Batteries and electronics ride on the wearer's back in an open metal frame; this part closes its rear. Datum: the machine's middle plane, heights z above the floor, and x forward from the hip axis, with the frame's rear edge at x −198.
- Frame: side flanges 176 mm apart inside and 180.6 mm outside, from z 978 up to a roof whose top is at z 1312.3. A tablet bracket lies on the roof and reaches out over the cover's top. The tablet's case hangs from it behind the cover, down to z 1292, and is 8 mm from the cover's top edge.
- M3 screws come through the flanges at x −191, z 1160 and 1295, on both sides.
- Below the frame the cover goes on down to about z 936, over the pelvis structure, which reaches back to x −197.
- Wiring and the battery holder stand up to 8 mm behind the frame's edge.
- An assistant behind the wearer holds an upright handle on each side, about 210 mm from the middle plane, with its grip at z 993 to 1091. The cover's sides leave room for the knuckles.
- Knocks from hands and furniture, and daily wiping. It comes off for service.
- 60 a year.

Sixty a year doesn't pay for a mould, and the shape is curved both ways, so the lid is laser-sintered in PA12 and painted. Sintering needs no draft, and the lugs can grow inside the shell.

The wall is 2 mm. The rear is crowned from side to side and along its height, which stiffens it against knocks. It is 36 mm deep at z 1060 and 11 mm at the top, which leaves at least 9 mm behind the frame's edge along the middle. Its edges are scooped along both sides.

From z 1000 up it is as wide as the frame outside, so the sides run flush. Lower down it narrows to 152 mm over the pelvis.

Four lugs reach 12 mm into the frame and lie against the flanges. Each is 7 mm thick with a 4 mm hole for a heat-set M3 insert, since a thread cut in nylon would wear with repeated service. To come straight out the lugs need 12 mm, and the tablet's case leaves only 8 mm behind the lid's top, so the case is taken off first.

The part in build123d (millimetres):

```python
"""Back lid. Crowned both ways, with a scoop along each side for the assistant's knuckles."""

from build123d import *

BEAM_HALF = 88
SHEET_T = 2.28
BACK_RIM = -198
BACK_HALF = BEAM_HALF + SHEET_T
LID_ROWS = [(936, 76, 16, 6), (956, 86, 26, 7), (1000, BACK_HALF, 33, 10), (1060, BACK_HALF, 36, 12), (1120, BACK_HALF, 31, 8),
            (1180, BACK_HALF, 24, 4), (1250, BACK_HALF, 17, 3), (1312, BACK_HALF, 11, 3)]  # z, half width, depth, width of the scooped edge
LID_WALL, LID_LUGS = 2, [(-191, 1160), (-191, 1295)]
SIDE = Plane.XZ  # sketches in x and z; offsets run along -y


def outline(*corners):
    """A polygon; a third number rounds that corner."""
    with BuildSketch() as shape:
        points = [c[:2] for c in corners]
        turning = sum(a[0] * b[1] - a[1] * b[0] for a, b in zip(points, points[1:] + points[:1]))
        Polygon(*(points if turning > 0 else points[::-1]), align=None)
        for x, y, radius in (c for c in corners if len(c) == 3):
            fillet(shape.vertices().sort_by_distance((x, y, 0))[0], radius)
    return shape.sketch


def box(x0, x1, y0, y1, radius=0):
    return outline(*[(x, y, radius) if radius else (x, y) for x, y in ((x0, y0), (x1, y0), (x1, y1), (x0, y1))])


def pad(sketch, start, end, plane=Plane.XY, mode=Mode.ADD):
    return extrude(plane.offset(start) * sketch, amount=end - start, dir=plane.z_dir, mode=mode)


def lathe(*profile, mode=Mode.ADD):
    """Revolves corners (diameter, z) about z."""
    return revolve(Plane.XZ * outline(*[(c[0] / 2, *c[1:]) for c in profile]), Axis.Z, mode=mode)


def bore(centres, mouth, toward, steps, plane=Plane.XY):
    """Cuts holes of the corners (diameter, depth), from the level mouth toward another level."""
    way = 1 if toward > mouth else -1
    with BuildPart() as tool:
        lathe((0, mouth), *[(d, mouth + way * depth) for d, depth in steps], *([(0, mouth + way * steps[-1][1])] if steps[-1][0] else []))
    add([plane * Pos(*c) * tool.part for c in centres], mode=Mode.SUBTRACT)


def drilled(diameter, centres, mouth, end, plane=Plane.XY):
    bore(centres, mouth, end, [(diameter, 0), (diameter, abs(end - mouth))], plane)


def lid_section(z, half, depth, scoop, inset=0.0):
    rim, crown, edge = BACK_RIM + inset, BACK_RIM - depth + inset, BACK_RIM - 0.7 * depth + inset
    with BuildSketch(Plane.XY.offset(z)) as section:
        with BuildLine():
            Polyline((edge, half - scoop - inset), (rim, half - inset), (rim, inset - half), (edge, scoop + inset - half))
            ThreePointArc((edge, half - scoop - inset), (crown, 0), (edge, scoop + inset - half))
        make_face()
    return section.sketch


with BuildPart() as room:
    loft([lid_section(*row, LID_WALL) for row in LID_ROWS])
    pad(box(-250, -150, -100, 100), LID_ROWS[0][0] + LID_WALL, LID_ROWS[-1][0] - LID_WALL, mode=Mode.INTERSECT)
with BuildPart() as lid:
    loft([lid_section(*row) for row in LID_ROWS])
    add(room.part, mode=Mode.SUBTRACT)
    for side in (-1, 1):  # lugs for heat-set inserts
        for x, z in LID_LUGS:
            pad(outline((BACK_RIM - 1, side * BEAM_HALF), (x + 5, side * BEAM_HALF), (x + 5, side * (BEAM_HALF - 7)), (BACK_RIM - 7, side * (BEAM_HALF - 7)),
                        (BACK_RIM - 7, side * (BEAM_HALF - 1))), z - 6, z + 6)
        drilled(4, LID_LUGS, -side * BEAM_HALF, side * (7 - BEAM_HALF), SIDE)

result = lid.part
```
